- Upper half of a plastic-melt accumulator. It hangs the head in a platform and feeds four melts to a sliding piston.
- Datum: piston axis; platform seat, level with the top of the lower body's flange, z = 0.
- Platform seat: at z = 0, round a 1140 mm hole, with four M30 threads on 1240 mm at 45°.
- Lower body: spigot 759.9 x 12 mm, twelve M30 screws on 1065 mm, the first at 15°. It pulls down with 16.2 x π/4 x (640² − 340²) = 3740 kN.
- Piston: 639.4 mm. Its four 36 mm ports lie 19.6° either side of the x axis; their centres travel within z = 35 to 440.
- Melt elbows: 160 wide, 180 high, 40 bore, seated at x = ±450, each with a 69.9 x 8.3 mm spigot and four M16 screws, 100 mm apart across and 140 mm up. On each side: y = −110, z = 430 and y = 110, z = 330.
- On top: a lantern ring 700/744 mm, four M90 x 4 posts on 840 mm at 45°, 1400 kN each, and a piston guide rod 334 mm out on +x.
- Melt: 162 bar, about 200 °C.
- 40 a year.

Melt must reach ports that move with the piston, so the inlets open into four upright slots in the bore. Each is 44 mm wide and 30 mm deep, and ends at z = 460 mm, just above the highest port's edge at 458 mm. The end of the lower body's 12 mm spigot closes their feet. With a recess 12 mm deep in a plain underside, the flanges might touch first. Melt would then creep out to 760 mm and pull with 16.2 x π/4 x (760² − 340²) = 5880 kN. So the underside is relieved by 0.3 mm from the recess out to the platform's hole at 1140 mm: the spigot's end bears, and the flanges stay 0.3 mm apart. A recess 11.7 mm deep would part them too, but would hang the die 0.3 mm lower, onto its core, which stops only 0.25 mm short of it when fully up.

The body is turned from a hollow 42CrMo4 forging. The slots are drilled as full holes before the 640 mm bore opens them. The bore is then nitrided and honed for the piston.

The outside is 1000 mm, with flats at 450 mm for the elbows. Even a ring from slot bottom to flat would see only 16.2 x (450² + 350²)/(450² − 350²) = 66 N/mm². The edges of the slots and inlets raise that about threefold, to 200 N/mm², still well under the forging's yield of some 500 N/mm².

At 540 mm high, the body backs the upper elbows, which reach 520 mm.

A 1340 x 70 mm flange rests on 100 mm of seat round the hole. Twelve M30 threads in its underside hold the lower body, at 312 kN each. The posts' threads are 108 mm deep.

CAD program (CadQuery, mm):

```python
"""Upper head body."""

import cadquery as cq
from math import asin, cos, degrees, radians, sin


def grid(du, dv, nu=2, nv=2, at=(0, 0)):
    return [(at[0] + (i - (nu - 1) / 2) * du, at[1] + (j - (nv - 1) / 2) * dv) for i in range(nu) for j in range(nv)]


def circle(d, n, start=0):
    return [(d / 2 * cos(radians(start + 360 * k / n)), d / 2 * sin(radians(start + 360 * k / n))) for k in range(n)]


BOTH = (-1, 1)
CLEAR = {5: 5.5, 6: 6.6, 8: 9, 10: 11, 12: 13.5, 14: 16, 16: 17.5, 20: 22, 24: 26, 30: 33, 36: 39}
DECK_Z = 4550
HEAD_SEAT = (1600, 1580, 50)
HEAD_BOLTS = (1240, 4, 45)
HEAD_TOP = 5160
HEAT_BREAK = 20  # mica board under the head's flange
HEAD_SEAT_Z = DECK_Z + HEAD_SEAT[2] + HEAT_BREAK
HEAD_D = 1000
HEAD_BORE = 640
HEAD_FLANGE = (1340, 70)
LOWER_BOLTS = (1065, 12, 15)
HEAD_RECESS = 760
HEAD_SPIGOT_H = 12
HEAD_HOLE = 1140  # in the platform's seat
LAND = 0.3  # relief of the underside within that hole: the lower body's spigot bears on its end, and the flanges stay apart
POST_THREAD = (90, 4)
GUIDE_R = 334
HEAD_POSTS = (840, 4, 45)
GUIDE_ROD_THREAD = (12, 20)
BODY_EYES = circle(880, 2, 90)
INLET_X, INLET_Y, MELT_D = 450, 110, 40
NEAR_AXIS_Z, FAR_AXIS_Z = 5050, 4950
ELBOW, ELBOW_BOLTS, ELBOW_TAP_DEEP = (230, 160, 180), (100, 140), 38
SPIGOT_L = 8
ELBOW_SPIGOT = 70
INLETS, INLET_FLAT_Z = [(-INLET_Y, NEAR_AXIS_Z - HEAD_SEAT_Z), (INLET_Y, FAR_AXIS_Z - HEAD_SEAT_Z)], FAR_AXIS_Z - ELBOW[2] / 2 - 5 - HEAD_SEAT_Z
FEED_SLOT, FEED_SLOT_R, FEED_SLOT_TOP = 44, 328, 5080  # the feed slots stand still in the upper body's bore, and the piston covers them over its whole stroke
INLET_ANGLE = degrees(asin(INLET_Y / FEED_SLOT_R))
LAYERS = ((INLET_ANGLE, 280, 745), (180 - INLET_ANGLE, 220, 745), (180 + INLET_ANGLE, 170, 770), (-INLET_ANGLE, 130, 770))


def rod(d, start, end, at, axis="Z"):
    """Round rods along X or Z; their places are (y, z) for X and (x, y) for Z."""
    plane, origin = ("YZ", (start, 0, 0)) if axis == "X" else ("XY", (0, 0, start))
    return cq.Workplane(plane, origin=origin).pushPoints(at).circle(d / 2).extrude(end - start)


def upper_body_outline():
    """The outside from the foot up, and the inside from the top down."""
    high, (flange, thick) = HEAD_TOP - HEAD_SEAT_Z, HEAD_FLANGE
    return ([(flange / 2, 0), (flange / 2, thick), (HEAD_D / 2, thick), (HEAD_D / 2, high)],
            [(HEAD_BORE / 2 + 3, high), (HEAD_BORE / 2, high - 8), (HEAD_BORE / 2, HEAD_SPIGOT_H), (HEAD_RECESS / 2, HEAD_SPIGOT_H), (HEAD_RECESS / 2, LAND), (HEAD_HOLE / 2, LAND), (HEAD_HOLE / 2, 0)])


def feed_slots():
    return [circle(2 * FEED_SLOT_R, 1, angle)[0] for angle, _, _ in LAYERS]


high, thick = HEAD_TOP - HEAD_SEAT_Z, HEAD_FLANGE[1]
outside, inside = upper_body_outline()
part = (
    cq.Workplane("XZ")
    .polyline(outside + inside)
    .close()
    .revolve(360, (0, 0, 0), (0, 1, 0))
    .cut(rod(CLEAR[30], 0, thick, circle(*HEAD_BOLTS)))
    .cut(rod(30, 0, 54, circle(*LOWER_BOLTS)))
    .cut(rod(POST_THREAD[0], high - 116, high, circle(*HEAD_POSTS)))
    .cut(rod(GUIDE_ROD_THREAD[0], high - 28, high, [(GUIDE_R, 0)]))
    .cut(rod(36, high - 70, high, BODY_EYES))
)
for s in BOTH:
    flat = (
        cq.Workplane("XY", origin=(s * (INLET_X + HEAD_D) / 2, 0, INLET_FLAT_Z))
        .rect(HEAD_D - INLET_X, HEAD_D)
        .extrude(high - INLET_FLAT_Z)
    )
    taps = [hole for at in INLETS for hole in grid(*ELBOW_BOLTS, at=at)]
    part = (
        part.cut(flat)
        .cut(rod(16, s * INLET_X, s * (INLET_X - ELBOW_TAP_DEEP), taps, "X"))
        .cut(rod(ELBOW_SPIGOT, s * INLET_X, s * (INLET_X - SPIGOT_L), INLETS, "X"))
    )
part = part.cut(rod(MELT_D, -INLET_X, INLET_X, INLETS, "X"))
part = part.cut(rod(FEED_SLOT, 0, FEED_SLOT_TOP - HEAD_SEAT_Z, feed_slots()))

result = part
```
